- Closes the back of a heated bench shaker and carries its mains parts.
- Heights from the bench, widths from the centreline. The side covers are 575 mm apart inside. Their rear edge is nearly upright from 516 down to 116 mm, then slopes 21° inwards.
- Fixing: M4 nuts in the side walls at ±279.5 mm, heights 150 and 470 mm. A top cover overlaps the upper edge down to 500 mm.
- Carries a C14 inlet (27.1 x 31.6 mm body, screws 40 mm apart), a power supply 97 x 129 mm, a relay with screws 47.6 mm apart, and an 80 mm cooling fan.
- Earthed by a lead to a 6.3 mm tab, welded inside at 235 mm, 143 mm high.
- Inlet, supply and relay stay above 122 mm, the level of a spill inside.
- A 12 mm drain hose leaves at -150 mm, 55 mm high.
- The motor at the centre, low down, and the supply need cooling air; every opening must stop a 2.5 mm rod.
- 1,500 a year.

The cover follows the side profile with one bend, in 1.5 mm steel, powder coated. The earth tab is welded on before coating, and its blade is masked. The cover's outer face lies 1.5 mm inside the profile, so the top cover laps over its upper edge by 10 mm and sheds drips.

The inlet sits at 143 mm, which keeps its flange just above the spill level. Supply and relay hang higher, at 225 and 230 mm. The fan goes on the sloping part, low down, where it blows into the motor's space.

Air comes in through 13 slots at the fan. It leaves through 24 slots behind the motor and 34 above the supply, where warm air rises. All 71 are 64 x 2.4 mm, under the 2.5 mm limit, and one turret tool punches them. The hose hole is 14 mm. A 17 mm hole is too wide: with the 12 mm hose against one side, a gap of 5 mm lets the 2.5 mm rod in. At 14 mm the gap is 2 mm at most. The level hose takes up 13.4 mm along the slope, so the hole is centred on it at the middle of the sheet.

The four fixing holes are 5.2 mm for M4, which allows for the bends in the walls and the cover.

The part in CadQuery (millimetres):

```python
"""Rear cover."""

import cadquery as cq

SIDES = (-1, 1)  # left, right
CLEAR = {3: 3.4, 4: 4.5, 5: 5.5, 6: 6.6}
LOOSE = {4: 5.2, 5: 6.6}  # clearance holes across bends
CLINCH = {3: 4.2, 4: 5.4, 5: 6.4}  # holes for self-clinching nuts, of the hardened grade that goes into stainless
NAPE, HIP, HEEL = (362, 516), (369, 116), (332, 20)
COVER_X, COVER_T, COVER_R = 287.5, 1.5, 3
REAR_SCREW_X, REAR_SCREW_Z = 279.5, (150, 470)
DRAIN, DRAIN_OUT_Z = (-150, 250), 55
FAN_PITCH = 71.5
INLET = (200, 143)
SUPPLY = (110, 225)
RELAY = (205, 230)
INLET_HOLES, SUPPLY_HOLES, RELAY_HOLES = 40, (77, 105), 47.6
COOLING, VENT, TOP_VENT_Z = (118, 67), (64, 2.4), 350
FOOT_H = 20


def way(a, b):
    return (cq.Vector(b) - cq.Vector(a)).normalized()


def left(v):
    return cq.Vector(-v.y, v.x)


def shifted(path, d):
    """The polyline that runs d to the left of path."""
    normals = [left(way(a, b)) for a, b in zip(path, path[1:])]
    return [
        cq.Vector(p) + (m + n) * (d / (1 + m.dot(n)))
        for p, m, n in zip(path, normals[:1] + normals, normals + normals[-1:])
    ]


def on_line(a, b, z, off=0):
    """The point at z of the line that runs off to the left of a-b."""
    a, b = shifted([a, b], off)
    return a + (b - a) * ((z - a.y) / (b.y - a.y))


def back(z, inside=0):
    return on_line(NAPE, HIP, z, off=-inside)


def upon(x, p, normal):
    """A plane at a side-view point, with z along a side-view normal."""
    return cq.Plane(origin=(x, p.x, p.y), xDir=(1, 0, 0), normal=(0, normal.x, normal.y))


def corners(size):
    return [(i * size[0] / 2, j * size[1] / 2) for i in SIDES for j in SIDES]


BACK_OUT = left(way(NAPE, HIP))
SKIRT_OUT = left(way(HIP, HEEL))
INLET_AT = upon(INLET[0], back(INLET[1], COVER_T), BACK_OUT)
SUPPLY_AT, RELAY_AT = (upon(x, back(z, 2 * COVER_T), -BACK_OUT) for x, z in (SUPPLY, RELAY))
COOLING_AT = upon(COOLING[0], on_line(HIP, HEEL, COOLING[1]) - SKIRT_OUT * (2 * COVER_T), -SKIRT_OUT)


def holes(body, at, points, d, depth=4):
    tool = cq.Workplane(at).workplane(offset=-depth).pushPoints(points).circle(d / 2).extrude(2 * depth)
    return body.cut(tool)


# bent sheet
outer = shifted([on_line(HIP, HEEL, FOOT_H + 2), cq.Vector(HIP), back(NAPE[1] - 6)], COVER_T)
inner = shifted(outer, COVER_T)
cover = (
    cq.Workplane("YZ", origin=(0.5 - COVER_X, 0, 0))
    .polyline([(p.x, p.y) for p in [*outer, *reversed(inner)]])
    .close()
    .extrude(2 * (COVER_X - 0.5))
)
for bend, radius in ((outer[1], COVER_R + COVER_T), (inner[1], COVER_R)):
    cover = cover.edges(cq.selectors.NearestToPointSelector((0, bend.x, bend.y))).fillet(radius)

# screw holes and drain
for z in REAR_SCREW_Z:
    cover = holes(cover, upon(0, back(z, COVER_T), BACK_OUT), [(s * REAR_SCREW_X, 0) for s in SIDES], LOOSE[4])
cover = holes(cover, SUPPLY_AT, corners(SUPPLY_HOLES), CLEAR[3])
cover = holes(cover, INLET_AT, [(s * INLET_HOLES / 2, 0) for s in SIDES], CLEAR[3])
cover = holes(cover, RELAY_AT, [(0, s * RELAY_HOLES / 2) for s in SIDES], CLINCH[4])
cover = holes(cover, COOLING_AT, corners((FAN_PITCH, FAN_PITCH)), CLEAR[4])
# centred on the level 12 mm hose at the middle of the sheet; a 2.5 mm rod must not pass beside it
drain_at = upon(DRAIN[0], on_line(HIP, HEEL, DRAIN_OUT_Z, off=-1.5 * COVER_T), SKIRT_OUT)
cover = holes(cover, drain_at, [(0, 0)], 14)

cover = cover.cut(cq.Workplane(INLET_AT).rect(27.5, 32).extrude(-COVER_T))  # IEC 60320 C14 inlet

# IP 30 vents: room air comes in at the fan, and leaves behind the motor and over the supply
fan_vents = cq.Workplane(COOLING_AT).rarray(5, 1, 13, 1).slot2D(*VENT, 90).extrude(-COVER_T)
motor_vents = (
    cq.Workplane(COOLING_AT)
    .center(-32 - COOLING[0], 0)
    .rarray(8, 1, 24, 1)
    .slot2D(*VENT, 90)
    .extrude(-COVER_T)
)
top_vents = (
    cq.Workplane(upon(SUPPLY[0], back(TOP_VENT_Z, 2 * COVER_T), -BACK_OUT))
    .rarray(8, 1, 34, 1)
    .slot2D(*VENT, 90)
    .extrude(-COVER_T)
)
cover = cover.cut(fan_vents).cut(motor_vents).cut(top_vents)

result = cover
```
